We need the body of a 500 mL conical laboratory flask, 30,000 a year. Heights are from the bench unless stated.

- Shaker clamps take 105 mm at the base.
- Rim at 200 mm at most; mass 205 g at most.
- 50 mL of space above 500 mL; marks at 200, 300, 400 and 500 mL, within 5%.
- Neck thread GL 32 x 4, one start, right hand: crests 31.30 to 32.00 mm, core 28.60 to 29.30.
- The cap's thread covers 2 to 16 mm below the rim and needs three turns of engagement. Its 40 mm wide mouth hangs 22 mm below the rim; keep 2 mm clear under it.
- A flat 3 mm rubber disc in a 29.2 mm seat seals on the rim; the seat reaches 0.5 mm below it. Axial load up to 770 N.
- An 18 mm bundle of probes passes the mouth.

Contents stay visible through repeated 121 °C steam and 80 K rinses. No pressure.

Clear walls, steam and an 80 K rinse point to borosilicate glass 3.3, blown in one piece with the thread formed in a split neck ring.

A 17 degree cone joins the 105 mm base to a 34 mm neck and puts the rim at 180 mm. It holds about 573 mL to the brim. The wall is 1.6 mm to save mass, thickening through a 16 mm heel radius to a 2.5 mm base. The base's middle is raised 1 mm, so the flask stands on a ring.

The thread runs from 4 to 19 mm below the rim, so 12 mm, or three turns, engage. Above it a 28 mm lip enters the 29.2 mm seat. The 22 mm bore passes the probes and leaves 3 mm of glass: 770 N over 236 mm² is 3.3 MPa. Below the thread the neck draws in to a 27 mm waist.

The ticks, at 30, 45.5, 65.5 and 94 mm, are fired enamel, since a groove would start cracks.

CAD program (CadQuery, mm):

```python
"""Flask."""

import math
import cadquery as cq

THREAD_D = 32
THREAD_CORE_D = 29
BODY_D, HEEL_R, CONE_ANGLE = 105, 16, 17
FLASK_H = 180  # to the rim
WALL, BASE = 1.6, 2.5  # the heel thickens from the cone's wall to the base's
PUNT_H, PUNT_D, FOOT_D, PUNT_BLEND_R = 1, 44, 64, 60  # base pushed up inside its standing ring
NECK_D, NECK_TOP_Z, NECK_BLEND_R = 34, 145, 30
SHOULDER_D, SHOULDER_Z, SHOULDER_R = 31, 152, 3
WAIST_D, WAIST_Z, WAIST_R = 26.5, 155, 3
BORE_D, BORE_BLEND_R = 22, 8
LIP_D, LIP_H, RIM_R = 28, 2, 1.2  # plain lip with a fire-polished rim
THREAD_L, RUN_OUT, RUN_OUT_R = 15, 2, 1.5
TICKS_Z = (30, 45.5, 65.5, 94)
TICK_W, SPINE_W = 1, 0.8
SCALE_ANGLE, TICK_ARC = 34, 10
ENAMEL_T = 0.1  # drawn thicker than the fired film
TAN_CONE = math.tan(math.radians(CONE_ANGLE))
THREAD_TOP = FLASK_H - LIP_H - RUN_OUT
THREAD_END = THREAD_TOP - THREAD_L


def cone_radius(z, inset=0):
    """Radius of the cone at height z, inset under its outer face."""
    return BODY_D / 2 - HEEL_R + (HEEL_R - inset) / math.cos(math.radians(CONE_ANGLE)) - (z - HEEL_R) * TAN_CONE


def body_corners(inset, floor):
    """Corners (r, z, blend radius) of base, heel, cone and neck; the cone is inset under the outer face, the base raised by floor."""
    neck = NECK_D / 2 - inset
    return [
        (0, PUNT_H + floor),
        (PUNT_D / 2, PUNT_H + floor, PUNT_BLEND_R),
        (FOOT_D / 2, floor, PUNT_BLEND_R),
        (cone_radius(floor, inset), floor, HEEL_R - inset),
        (neck, (cone_radius(0, inset) - neck) / TAN_CONE, NECK_BLEND_R + inset),
    ]


OUTSIDE = body_corners(0, 0) + [
    (NECK_D / 2, NECK_TOP_Z, NECK_BLEND_R),
    (SHOULDER_D / 2, SHOULDER_Z, SHOULDER_R),
    (WAIST_D / 2, WAIST_Z, WAIST_R),
    (THREAD_CORE_D / 2, THREAD_END - (THREAD_D - THREAD_CORE_D) / 2, WAIST_R),
    (THREAD_D / 2, THREAD_END),  # GL 32 neck
    (THREAD_D / 2, THREAD_TOP),
    (LIP_D / 2, FLASK_H - LIP_H, RUN_OUT_R),
    (LIP_D / 2, FLASK_H, RIM_R),
]
INSIDE = body_corners(WALL, BASE) + [
    (NECK_D / 2 - WALL, NECK_TOP_Z, BORE_BLEND_R),
    (BORE_D / 2, WAIST_Z, BORE_BLEND_R),
    (BORE_D / 2, FLASK_H, RIM_R),
]


def section(corners):
    """Half section through the corners (r, z) or (r, z, blend radius)."""
    points = [c[:2] for c in corners]
    sketch = cq.Sketch().polygon(points + points[:1])
    for r, z, radius in (c for c in corners if len(c) == 3):
        sketch = sketch.reset().vertices(cq.selectors.NearestToPointSelector((r, z, 0))).fillet(radius)
    return sketch.reset()


# The scale's upright line and ticks: a film of enamel on the cone
marks = (
    cq.Workplane("XZ")
    .center(0, (TICKS_Z[0] + TICKS_Z[-1]) / 2)
    .rect(SPINE_W, TICKS_Z[-1] - TICKS_Z[0] + TICK_W)
    .extrude(BODY_D / 2)
)
for z in TICKS_Z:
    tick_l = cone_radius(z) * math.sin(math.radians(TICK_ARC))
    marks = marks.union(cq.Workplane("XZ").center(-tick_l / 2, z).rect(tick_l, TICK_W).extrude(BODY_D / 2))
outer, inner = (
    cq.Solid.makeCone(cone_radius(0, inset), cone_radius(NECK_TOP_Z, inset), NECK_TOP_Z)
    for inset in (-ENAMEL_T, WALL / 2)
)
marks = marks.intersect(outer).cut(inner).rotate((0, 0, 0), (0, 0, 1), -SCALE_ANGLE)

flask = cq.Workplane("XZ").placeSketch(section(OUTSIDE + INSIDE[::-1])).revolve(360, (0, 0, 0), (0, 1, 0))

result = flask.union(marks)
```
